This plate shows the dose on a pipette's dial: a pointer turns over it while the plate stays still. All sizes are from the dial's axis and from the plate's seat.

- Seat: a round recess of radius 24.5 mm with a rim 1.4 mm high. A tower fills the 112° at the back, down to radius 10.4 mm.
- Hooks turning with the dial pass through the middle, within radius 8.4 mm.
- A snap-on cap of radius 10 mm turns above, its underside 2.9 mm over the seat; its pointer reaches radius 11.5 mm.
- The pointer has seven settings, 35° apart, the middle one facing the front.
- Lifting the plate by fingernail, at a 13.5 mm wide notch in the front of the rim, must pop the cap off.
- Wiped with alcohol; marks must not wear away.

Alcohol and gloves would wear printed marks, so the ticks are sunk 0.5 mm into an ABS moulding and stand as ridges in the mould's steel.

The plate is 2.5 mm thick, which leaves 0.4 mm under the cap so that the pointer turns freely. It fills the recess with 0.2 mm of play at the rim. The straight edges beside the tower keep it from turning.

A ring from radius 8.8 to 10.2 mm runs right round under the cap. When the plate is lifted, the ring pushes the cap up and frees its hooks. For the nail, a 1.7 mm thick tab reaches 1 mm beyond the plate's edge into the notch. The notch's floor is level with the seat, so a tab level with the plate's underside would lie flat on it: the nail couldn't get under and the cap would stay on. The tab therefore starts 0.8 mm above the seat, room enough for a nail about 0.5 mm thick, and its top is level with the plate's.

Seven long ticks start at radius 13.2 mm, just outside the pointer's end, and a fine arc joins them. There are three short ticks between each pair; the dial has no settings there.

With ticks alone, the smallest dose couldn't be told from the largest. The long ticks therefore have the figures 1 to 7, clockwise as seen from above, for one to seven times the smallest dose. The figures are 4 mm high, sunk 0.5 mm like the ticks, and lie between radius 17 and 22 mm. All stand upright for a reader in front, as the tower hides the plate from behind. They are made up of straight lines 0.5 mm wide, like the long ticks, so the program needs no font.

CAD program (CadQuery, mm):

```python
"""Scale plate."""

from math import cos, radians, sin
import cadquery as cq

PLAY = 0.2
SETTINGS, SETTING, CLICK = 7, 4, 35  # the dial stands at its middle setting
SWING = (SETTINGS - SETTING) * CLICK
LIFT_TAB = 13
NAIL_GAP = 0.8  # under the lifting tab
SCALE_R = 24.3
SCALE_T = 2.5
SECTOR = 56
TICK_R = 13.2
TICKS_A_CLICK = 4
CAP_R = 10
EYE_R = 8.8
FIGURE_R = 19.5
FIGURE_H = 4
FIGURE_W = 2.4
LINE_W = 0.5
# The lines of the figures 1 to 7, each from key to key of a number pad with 7 8 9 at the top
FIGURES = (
    "78 82 13",
    "79 96 64 41 13",
    "79 93 64 31",
    "74 46 93",
    "97 74 46 63 31",
    "97 71 13 36 64",
    "79 93",
)


def wedge(radius, half_angle, height, towards=0):
    """A sector about the origin, extruded up from XY."""
    start, middle, end = (
        (radius * cos(radians(a)), radius * sin(radians(a)))
        for a in (towards - half_angle, towards, towards + half_angle)
    )
    return (
        cq.Workplane("XY")
        .lineTo(*start)
        .threePointArc(middle, end)
        .close()
        .extrude(height)
    )


def corner(key):
    """A key's place from the figure's middle. For a reader in front, up is +x and left is +y."""
    row, column = divmod(int(key) - 1, 3)
    return (row - 1) * (FIGURE_H - LINE_W) / 2, (1 - column) * (FIGURE_W - LINE_W) / 2


plate = (
    wedge(SCALE_R, 180 - SECTOR - 0.4, SCALE_T, 180)
    .edges("%CIRCLE and >Z")
    .fillet(0.5)
    .union(cq.Workplane("XY").circle(CAP_R + PLAY).extrude(SCALE_T))
    .cut(cq.Workplane("XY").circle(EYE_R).extrude(SCALE_T))
)

# lifting tab, raised so that a fingernail gets under it
tab = (
    wedge(SCALE_R + 1, LIFT_TAB, SCALE_T - NAIL_GAP, 180)
    .cut(cq.Workplane("XY").circle(SCALE_R - 1).extrude(SCALE_T))
    .translate((0, 0, NAIL_GAP))
)
plate = plate.union(tab)

groove = (
    wedge(TICK_R + 0.2, SWING + 1.5, 0.5, 180)
    .cut(cq.Workplane("XY").circle(TICK_R - 0.2).extrude(0.5))
    .translate((0, 0, SCALE_T - 0.5))
)
top = cq.Workplane("XY", origin=(0, 0, SCALE_T))
short_ticks = (
    top.polarArray(TICK_R, 180 - SWING, 2 * SWING, (SETTINGS - 1) * TICKS_A_CLICK + 1)
    .rect(1.6, 0.4, centered=(False, True))
    .extrude(-0.5)
)
long_ticks = (
    cq.Workplane("XY", origin=(0, 0, SCALE_T))
    .polarArray(TICK_R, 180 - SWING, 2 * SWING, SETTINGS)
    .rect(3, 0.5, centered=(False, True))
    .extrude(-0.5)
)

# figures, clockwise from the smallest dose
for k, lines in enumerate(FIGURES):
    angle = radians(180 + SWING - k * CLICK)
    for start, end in lines.split():
        (x0, y0), (x1, y1) = corner(start), corner(end)
        x = FIGURE_R * cos(angle) + (x0 + x1) / 2
        y = FIGURE_R * sin(angle) + (y0 + y1) / 2
        plate = plate.cut(
            cq.Workplane("XY", origin=(x, y, SCALE_T))
            .rect(abs(x1 - x0) + LINE_W, abs(y1 - y0) + LINE_W)
            .extrude(-0.5)
        )

result = plate.cut(groove).cut(short_ticks).cut(long_ticks)
```
